The hopper of a sand and salt spreader hangs behind a vehicle's bed between two 3 mm steel side plates, whose inner faces are 1,016 mm apart. This part ties their lower ends together, so that the shaft bearings they carry stay in line.

Measured from the plates' front edges and their feet, each plate has a notch in its front edge, 3.2 mm deep and 14.4 mm high, centred 88 mm up. Nothing may stand ahead of those edges, because the vehicle's bed is there. Behind them, a turning bar sweeps a radius of 28 mm about an axis 75 mm back and 95 mm up. The fill pushes each side plate outward with about 400 N in all. Salt slush reaches every face, and 200 are needed a year.

The pull is small: 400 N on some 360 mm² of section is about 1 MPa. What counts is stiffness over a metre and a true length, so I fold a channel from 3 mm S235 rather than use a flat strip, which would flex and rattle.

The web is 70 mm high and stands flush with the plates' front edges. Both 28 mm legs point backward, away from the bed, and end 47 mm ahead of the bar's axis, outside its 28 mm sweep.

The body is 1,016 mm long and so sets the distance between the plates. At each end a tab, 14 mm high, reaches 3 mm into the notch and fixes the height before welding. Laser and press brake make it with two bends of 3 mm inside radius. It is powder coated after welding, as part of the hopper.

The model, in CadQuery:

```python
"""Cross channel.

x runs along it, y forward to the vehicle's bed, z up. The origin is the middle of the web,
1.5 mm behind the side plates' front edges and 88 mm above their feet.
"""

import cadquery as cq

SHEET = 3
WIDTH = 1016
OUTSIDE = WIDTH / 2 + SHEET
TAB = 14
CHANNEL_HEIGHT = 70
CHANNEL_LEG = 28

leg = SHEET / 2 - CHANNEL_LEG
inside = (
    cq.Workplane("XY", origin=(0, leg, 0))
    .box(WIDTH, CHANNEL_LEG - SHEET, CHANNEL_HEIGHT - 2 * SHEET, centered=(True, False, True))
    .edges("|X and >Y")
    .fillet(SHEET)
)
channel = (
    cq.Workplane("XY", origin=(0, leg, 0))
    .box(WIDTH, CHANNEL_LEG, CHANNEL_HEIGHT, centered=(True, False, True))
    .edges("|X and >Y")
    .fillet(2 * SHEET)
    .cut(inside)
    .union(cq.Workplane("XY").box(2 * OUTSIDE, SHEET, TAB))
)

result = channel
```
